This closed housing round the pulsing tube of a pool cleaner turns with the hose inside the body.

Heights are from its lower end. It runs in a 52.5 mm bearing at 6 to 9 mm and in a 52.6 mm bore from 181 to 196 mm. The soft tube's inlet collar, 46 mm across with sealing ribs of 48.2, plugs 10 mm into the lower end; its 51.6 mm flange lies against that end. Further in, the tube is 41 mm wide.

At 167 mm a ring of 41.4 mm diameter needs a seat. Suction must pass through that seat, round a pipe with a 30 mm collar. Above, the outer pipe screws in with a 46 x 3 mm thread from 175 mm, and its O-ring seals at 191 mm on a 46.5 mm bore.

With the inlet blocked, suction reaches 0.8 bar. Chlorinated water; 30,000 a year.

At 0.8 bar the stress in the wall is only 0.08 x 26 / 2.5 = 0.8 MPa. Suction would sooner buckle the tube: with a modulus of 1300 MPa for PP and a mean radius of 24.75 mm, a long plain tube gives way at 1300 / (4 x 0.84) x (2.5 / 24.75)^3 = 0.4 MPa, five times the load. So PP is strong enough, and it stands chlorine. The part is a 196 mm injection moulded tube.

It is 52 mm across at both ends, where it runs, and slightly waisted between them to stay clear of the body. The bore starts at 47 mm, which squeezes the collar's ribs by about 0.6 mm, and narrows to 44 mm, still clear of the 41 mm tube.

A shelf 3 mm thick seats the ring. Its 36 mm hole leaves 3 mm round the pipe's collar for the suction. Cores from both ends meet at the shelf.

The thread is only about 0.9 mm deep, so it strips off its core and the mould needs no unscrewing gear. Above it the bore is smooth for the O-ring. Three small notches mark each side.

The part in CadQuery (millimetres):

```python
"""Chamber."""

import math
import cadquery as cq

STEP_S = 50
SPOUT_S = 230
THREAD_DEPTH, THREAD_PLAY, THREAD_FLANK = 0.9, 0.12, 30
CHAMBER_S, CHAMBER_R, CHAMBER_WAIST_R = 34, 26, 25.2
CHAMBER_BORE_R = (23.5, 22)
SHELF_S, SHELF_T, SHELF_R = 198, 3, 18  # seat of the compression ring
PIPE_S = 206
PIPE_THREAD, PIPE_PITCH, PIPE_THREAD_S, PIPE_TURNS = 46, 3, 209, 3
SEAL_BORE_R = 23.3
MARKS, MARK_S, MARK_PITCH, MARK_SIZE, MARK_DEPTH = 3, 183, 5.5, (2.6, 5), 1


def section(points, base=0):
    """Half section of a round piece from (radius, station) corners; the piece's origin lies at station base."""
    return cq.Workplane("XZ").polyline([(r, s - base) for r, s in points]).close()


def thread_ridge(d, pitch, start, turns, loaded=0):
    """A right-hand moulded thread of major diameter d, whose male ridge starts on +y at height start.
    loaded: 0 gives the male ridge; 1 or -1 the female one, which bears on it from above or from below."""
    flank, crest = math.tan(math.radians(THREAD_FLANK)), 0.14 * pitch
    tip = d / 2 - (THREAD_DEPTH - THREAD_PLAY if loaded else 0)
    root = tip + (THREAD_DEPTH + 0.4) * (1 if loaded else -1)
    z = start + loaded * (2 * crest + (THREAD_DEPTH - THREAD_PLAY) * flank + 0.02)
    foot = crest + abs(root - tip) * flank
    path = cq.Wire.makeHelix(pitch, pitch * turns, tip, center=cq.Vector(0, 0, z))
    ridge = section([(tip - 0.02 * loaded, z - crest), (tip + 0.02 * loaded, z + crest), (root, z + foot), (root, z - foot)]).sweep(path, isFrenet=True)
    return ridge.rotate((0, 0, 0), (0, 0, 1), 90)


top = SPOUT_S
chamber = section([(CHAMBER_BORE_R[0] + 0.5, CHAMBER_S), (CHAMBER_R - 0.6, CHAMBER_S), (CHAMBER_R, CHAMBER_S + 0.6), (CHAMBER_R, STEP_S), (CHAMBER_WAIST_R, SHELF_S - 2),
                   (CHAMBER_R, SHELF_S + SHELF_T), (CHAMBER_R, top), (SEAL_BORE_R + 0.6, top), (SEAL_BORE_R, top - 1.5),
                   (PIPE_THREAD / 2 + 0.05, PIPE_S - 2), (CHAMBER_BORE_R[1], SHELF_S + SHELF_T), (SHELF_R, SHELF_S + SHELF_T),
                   (SHELF_R + 0.1, SHELF_S), (CHAMBER_BORE_R[1], SHELF_S), (CHAMBER_BORE_R[0], CHAMBER_S + 0.8)], CHAMBER_S).revolve(360, (0, 0, 0), (0, 1, 0))
chamber = chamber.union(thread_ridge(PIPE_THREAD, PIPE_PITCH, PIPE_THREAD_S - CHAMBER_S, PIPE_TURNS - 0.5, 1))
# three small notches on each side
for side in (1, -1):
    notches = (
        cq.Workplane("XZ", origin=(0, 0, MARK_S - CHAMBER_S))
        .workplane(offset=side * (CHAMBER_WAIST_R - MARK_DEPTH - 0.3))
        .rarray(MARK_PITCH, 1, MARKS, 1)
        .rect(*MARK_SIZE)
        .extrude(side * 2 * MARK_DEPTH)
    )
    chamber = chamber.cut(notches)

result = chamber
```
